This case holds the right wheel's drive on a small balancing robot. Datum: wheel axis and the case's inner face; x ahead, y up, z outward.

- Board, 1.6 mm thick: front face at x 17.6, 3.2 mm holes at (y 26.5, z 8) and (y 9, z -5). Below y 21.4 it ends at z -0.4.
- Gear motor: axis at x 26.4, y -4.65, front at z 7. Boss 4 mm; two M1.6 threads, 9 apart vertically; open gearbox 10 x 12 x 9 behind.
- Pinion: 23.2 mm over the tips, z 11 to 17. It drives a 33.6 mm gear on the wheel axis.
- Inner axle bush: 8 mm, 3 long under a 12 mm flange that seats at z 7.4.
- A cover closes the case at z 18 and holds the outer bush, in line with the inner.

Loads: 29 N on the inner bush, 59 N on the outer, 0.11 N m from the motor. Dusty bench, indoors. 20 a year.

Twenty a year of a shape with bosses on three sides calls for printing, so I take PA12 powder and ream the seats. Walls and floor are 1.5 mm. The outline is round about the axle at R19, which leaves 0.7 mm over the gear's tips, and runs to a nose round the pinion.

The motor's open gears sit in a shroud with 0.3 mm of play, which keeps most dust out. Its end wall clamps the motor's face, and a 4.05 mm seat centres the boss. A 13 mm boss carries the inner bush.

Two lugs, 6 mm thick, meet the board and take M3 inserts, because nylon threads would wear with refitting. At the rim, four bosses have 1.7 mm pilots for tapping screws. Two more hold 2 mm dowels pressed into 1.95 mm seats. The dowels stand 34 mm apart, so the outer bush returns to the same line each time the cover goes back.

CAD program (build123d, mm):

```python
"""Right gear case."""

import functools
import math
from build123d import *

BOARD_X = 16  # rear face
BOARD_T = 1.6
BOARD_FRONT = BOARD_X + BOARD_T
MODULE = 0.8
PINION_TEETH = 27
OUTPUT_TEETH = 40
CENTRES = MODULE * (PINION_TEETH + OUTPUT_TEETH) / 2
MOTOR_WAY = -10  # from the axle


def polar(length, angle, start=(0, 0)):
    return start[0] + length * math.cos(math.radians(angle)), start[1] + length * math.sin(math.radians(angle))


AXLE_AT = (0, 0)
MOTOR_AT = polar(CENTRES, MOTOR_WAY)
MOTOR_W, MOTOR_H = 12, 10
MOTOR_GEARS_L = 9
MOTOR_BOSS_D = 4
MOTOR_SCREW_PITCH = 9
MOTOR_SCREWS = [(way * MOTOR_SCREW_PITCH / 2, 0) for way in (-1, 1)]
MOTOR_TURN = 90  # its flats stand upright
EDGE = 0.3  # lead-in of bores and shaft ends
MOTOR_SEAT_Z = 7
FLANGED_BUSH_OD = 8  # housing bore
FLANGED_BUSH_L = 4  # length in all, flange included
FLANGED_BUSH_FLANGE = 12  # flange diameter
FLANGED_BUSH_T = 1  # flange thickness
BUSH_L = FLANGED_BUSH_L - FLANGED_BUSH_T  # under its flange
INNER_BUSH_Z = 7.4  # the face under its flange
CASE_R = 19  # about the axle
CASE_TOP = 21
CASE_DEPTH = 18
CASE_CORNER = 2
CASE_WALL = 1.5
CASE_FLOOR = 1.5
COVER_T = 2
NOSE_R = CASE_R + MOTOR_AT[1]  # about the motor
MOTOR_PAD_Z = MOTOR_SEAT_Z + CASE_WALL
MOTOR_SEAT_D = MOTOR_BOSS_D + 0.05
MOTOR_SCREW_HOLE = 1.8
SHROUD_PLAY = 0.3  # round the motor's open gears
LUG_T = 6
LUG_W = 9
LUGS = [(8, 26.5), (-5, 9)]  # outward and up to each board screw
COVER_SCREWS = [(-15.5, 17.5), (13, 17.5), (13, -16), (28.2, 10.4)]
COVER_BOSS_D = 5.2
COVER_PILOT = (1.7, 8.5)  # diameter and depth
DOWELS = [(-10.8, 17.5), (22.8, 16.7)]  # they keep the two bushes in line
DOWEL_D, DOWEL_L = 2, 8
DOWEL_DEPTH = DOWEL_L - COVER_T
DOWEL_SEAT_D = DOWEL_D - 0.05
FOOT = (Align.CENTER, Align.CENTER, Align.MIN)


def bore_through(d, length, foot=0, lead_in=EDGE):
    """A bore along z with a lead-in at each end, as a solid to subtract."""
    with BuildSketch(Plane.XZ, mode=Mode.PRIVATE) as section:
        top = foot + length
        Polygon((0, foot), (d / 2 + lead_in, foot), (d / 2, foot + lead_in), (d / 2, top - lead_in), (d / 2 + lead_in, top), (0, top), align=None)
    return Solid.revolve(section.sketch.face(), 360, Axis.Z)


def drill_point(d):
    return d / 2 / math.tan(math.radians(59))


def case_sketch(inset=0):
    """Round about the axle, square at the top rear, and sloping to a nose round the motor."""
    shoulder = (BOARD_FRONT + LUG_T, CASE_TOP)
    run, rise = shoulder[0] - MOTOR_AT[0], shoulder[1] - MOTOR_AT[1]
    touch = math.degrees(math.atan2(rise, run) - math.acos(NOSE_R / math.hypot(run, rise)))
    with BuildSketch(mode=Mode.PRIVATE) as outline:
        with BuildLine():
            Polyline(polar(NOSE_R, touch, MOTOR_AT), shoulder, (-CASE_R, CASE_TOP), (-CASE_R, 0))
            CenterArc(AXLE_AT, CASE_R, 180, 90)
            Line((0, -CASE_R), (MOTOR_AT[0], -CASE_R))
            CenterArc(MOTOR_AT, NOSE_R, -90, 90 + touch)
        make_face()
        fillet(outline.vertices().sort_by_distance((-CASE_R, CASE_TOP, 0))[0], CASE_CORNER)
        if inset:
            offset(amount=-inset)
    return outline.sketch


def blind_seat(d, depth, lead_in=EDGE):
    """A drilled seat from z = 0 down, with a lead-in and the drill's point."""
    with BuildSketch(Plane.XZ, mode=Mode.PRIVATE) as section:
        Polygon((0, 0), (0, -depth - drill_point(d)), (d / 2, -depth), (d / 2, -lead_in), (d / 2 + lead_in, 0), align=None)
    return Solid.revolve(section.sketch.face(), 360, Axis.Z)


BUSH_BOSS_D = FLANGED_BUSH_FLANGE + 1
BUSH_SEAT_DEPTH = BUSH_L + 0.6
MOTOR_HOLES = [polar(x, MOTOR_TURN, MOTOR_AT) for x, y in MOTOR_SCREWS]


@functools.cache
def make_right_gear_case():
    shroud = (MOTOR_H + 2 * SHROUD_PLAY, MOTOR_W + 2 * SHROUD_PLAY)
    mouth = Plane.XY.offset(MOTOR_SEAT_Z - MOTOR_GEARS_L)
    with BuildPart() as case:
        extrude(case_sketch(), CASE_DEPTH)
        chamfer(case.edges().group_by(Axis.Z)[0], 0.5)
        extrude(Pos(0, 0, CASE_FLOOR) * case_sketch(CASE_WALL), CASE_DEPTH, mode=Mode.SUBTRACT)
        with BuildSketch(Plane.XY.offset(CASE_FLOOR)):  # bosses for screws and dowels
            with Locations(*COVER_SCREWS, *DOWELS):
                Circle(COVER_BOSS_D / 2)
        extrude(amount=CASE_DEPTH - CASE_FLOOR)
        with BuildSketch(mouth):  # shroud round the motor's gears; the motor is screwed to its end wall
            with Locations(MOTOR_AT):
                RectangleRounded(*[side + 2 * CASE_WALL for side in shroud], CASE_WALL)
        extrude(amount=MOTOR_GEARS_L + CASE_WALL)
        with BuildSketch(mouth):
            with Locations(MOTOR_AT):
                Rectangle(*shroud)
        extrude(amount=MOTOR_GEARS_L, mode=Mode.SUBTRACT)
        chamfer(case.faces().sort_by(Axis.Z)[0].inner_wires()[0].edges(), 0.5)
        Cylinder(BUSH_BOSS_D / 2, INNER_BUSH_Z, align=FOOT)
        (top_out, top_up), (low_out, low_up) = LUGS
        with BuildSketch(Plane.YZ.offset(BOARD_FRONT)):  # lugs that the board is screwed to
            with Locations((top_up, top_out), (low_up, low_out)):
                Circle(LUG_W / 2)
            with Locations((top_up, top_out)):
                Rectangle(top_up - CASE_TOP + 1, LUG_W, align=(Align.MAX, Align.CENTER))
            with Locations((low_up, low_out)):
                Rectangle(LUG_W, 1 - low_out, align=(Align.CENTER, Align.MIN))
        extrude(amount=LUG_T)
        with BuildSketch(Plane.YZ.offset(BOARD_FRONT)):  # seats of the M3 inserts
            with Locations(*[(up, out) for out, up in LUGS]):
                Circle(4 / 2)
        extrude(amount=LUG_T, mode=Mode.SUBTRACT)
        with Locations(MOTOR_AT):  # it centres the N20's boss of 4
            add(bore_through(MOTOR_SEAT_D, CASE_WALL, MOTOR_SEAT_Z, EDGE / 2), mode=Mode.SUBTRACT)
        with Locations(*[(*at, MOTOR_PAD_Z) for at in MOTOR_HOLES]):
            Hole(MOTOR_SCREW_HOLE / 2, CASE_WALL)
        with Locations((0, 0, INNER_BUSH_Z)):
            add(blind_seat(FLANGED_BUSH_OD, BUSH_SEAT_DEPTH), mode=Mode.SUBTRACT)
        with Locations(*[(*at, CASE_DEPTH) for at in DOWELS]):
            add(blind_seat(DOWEL_SEAT_D, DOWEL_DEPTH), mode=Mode.SUBTRACT)
        with Locations(*[(*at, CASE_DEPTH) for at in COVER_SCREWS]):
            add(blind_seat(*COVER_PILOT), mode=Mode.SUBTRACT)
    return case.part


result = make_right_gear_case()
```
